Live axle for one driven wheel of a field robot; 80 a year. Positions run along the axis from the wheel's middle plane.

- Two ball bearings, 25 mm bore and 17 mm wide, from 120 to 137 mm on either side.
- Wheel hub, 25 mm bore with an 8 mm keyway, from -2 to 81 mm.
- Chain sprocket, same bore and keyway, from 81 to 109 mm, then a loose spacer to the bearing at 120 mm.
- Washers and M8 screws at both ends must clamp the whole stack through the inner rings.
- Torque from sprocket to hub: 44 N·m, peak 80 N·m.
- Wheel load: 1,670 N at the middle plane, with up to 1,000 N sideways at the ground, 200 mm below.
- Mud, rain and frequent reversing.

The bores set 25 mm, so the question is whether that is strong enough. The wheel load gives 1,670 × 257 / 4 = 107 N·m, and the side force adds 1,000 × 200 / 2 = 100 N·m. Before notches are counted, the weakest section is where the hub's keyseat begins, 13 mm from the middle: about 150 MPa at worst and 80 MPa in straight running. C45 would carry the straight running, but at worst neither the keyseat's end nor a square corner beside the hub, 2 mm from the middle. At the corner 204 N·m on a plain 25 mm section gives 133 MPa at worst; left square, it at least doubles that to about 270 MPa, reversed at every turn of the wheel, and turned C45 endures only about 230 MPa. At the keyseat's end 186 N·m gives 121 MPa on the plain section, and the notch about doubles that to 240 MPa. Such an axle could crack at either place under repeated full side force. So the corner has a 0.6 mm radius, which the 0.8 mm chamfer in the hub's bore clears, and the steel is 42CrMo4, quenched and tempered to 1,000 MPa: it endures about 330 MPa, against some 280 MPa at the rounded corner and no more at the keyseat's end. The bar is bought in that state, so nothing is hardened after turning. Both places lie inside the hub's bore, which is greased at assembly, because rust pits would eat that margin.

From -120 to -2 mm the axle is left at 32 mm. The two ends of this body are the shoulders for one bearing and for the hub, so no spacer is needed on that side. Each end stops 0.5 mm inside its bearing's face, so that the washer presses on the ring and not on the axle. The ends are tapped M8, 20 mm deep.

Two keyseats, 4 mm deep, take keys 50 mm long in the hub and 25 mm in the sprocket. At 80 N·m the short key's flank sees 6,400 N / (17 × 3) = 125 MPa. The long one halves that or better, which suits a soft hub.

CAD program (OpenSCAD, mm):

```openscad
// Axle, of 42CrMo4 quenched and tempered to 1,000 MPa.

$fn = 96;

eps = 0.01;
PITCH = 1.25;  // M8
CORE = 6.8;
FIT = 0.02;  // interference of keys
SEAT = 0.01;  // interference of the ball bearings' inner rings
LEG_Y = 120;
AXLE_D = 25;
AXLE_BODY = 32;
AXLE_BEARING_W = 17;
AXLE_END = LEG_Y + AXLE_BEARING_W - 0.5;
AXLE_KEY = [8, 7, 4];  // DIN 6885: width, height, depth in the shaft
AXLE_KEYS = [[38, 50], [95, 25]];  // middle and length
AXLE_THREAD = 20;
HUB_Y = -2;
HUB_CORNER_R = 0.6;  // clears the 0.8 mm chamfer in the hub's bore


// A threaded hole that enters at the origin and runs down.
// The tap's drill goes three pitches deeper than the thread.
module blind_thread(size, depth) {
    translate([0, 0, -depth])
        cylinder(d = size, h = depth + eps);
    translate([0, 0, -depth - 3 * PITCH])
        cylinder(d = CORE, h = depth + 3 * PITCH + eps);
}


// A milled seat on the +x side of a shaft along z.
module keyseat(shaft_d, key, middle, length) {
    width = key[0] - FIT;  // P9
    translate([shaft_d / 2 - key[2], 0, middle])
        rotate([90, 0, 90])
            linear_extrude(key[2] + 1)
                hull()
                    for (k = [-1, 1])
                        translate([0, k * (length - width) / 2])
                            circle(d = width);
}


// The outline as a list of [radius, z], with the fillet at the hub's shoulder.
function axle_outside() =
    let (r = (AXLE_D + SEAT) / 2, body = AXLE_BODY / 2)
    concat(
        [[r - 1, -AXLE_END], [r, 1 - AXLE_END], [r, -LEG_Y], [body, -LEG_Y], [body, HUB_Y]],
        [for (i = [0 : 12])
            let (a = 270 - i * 7.5)
            [r + HUB_CORNER_R * (1 + cos(a)), HUB_Y + HUB_CORNER_R * (1 + sin(a))]],
        [[r, AXLE_END - 1], [r - 1, AXLE_END]]
    );


module axle() {
    difference() {
        rotate_extrude()
            polygon(concat([[0, -AXLE_END]], axle_outside(), [[0, AXLE_END]]));
        for (k = AXLE_KEYS)
            keyseat(AXLE_D, AXLE_KEY, k[0], k[1]);
        for (side = [0, 1])
            mirror([0, 0, side])
                translate([0, 0, AXLE_END])
                    blind_thread(8, AXLE_THREAD);
    }
}

axle();
```
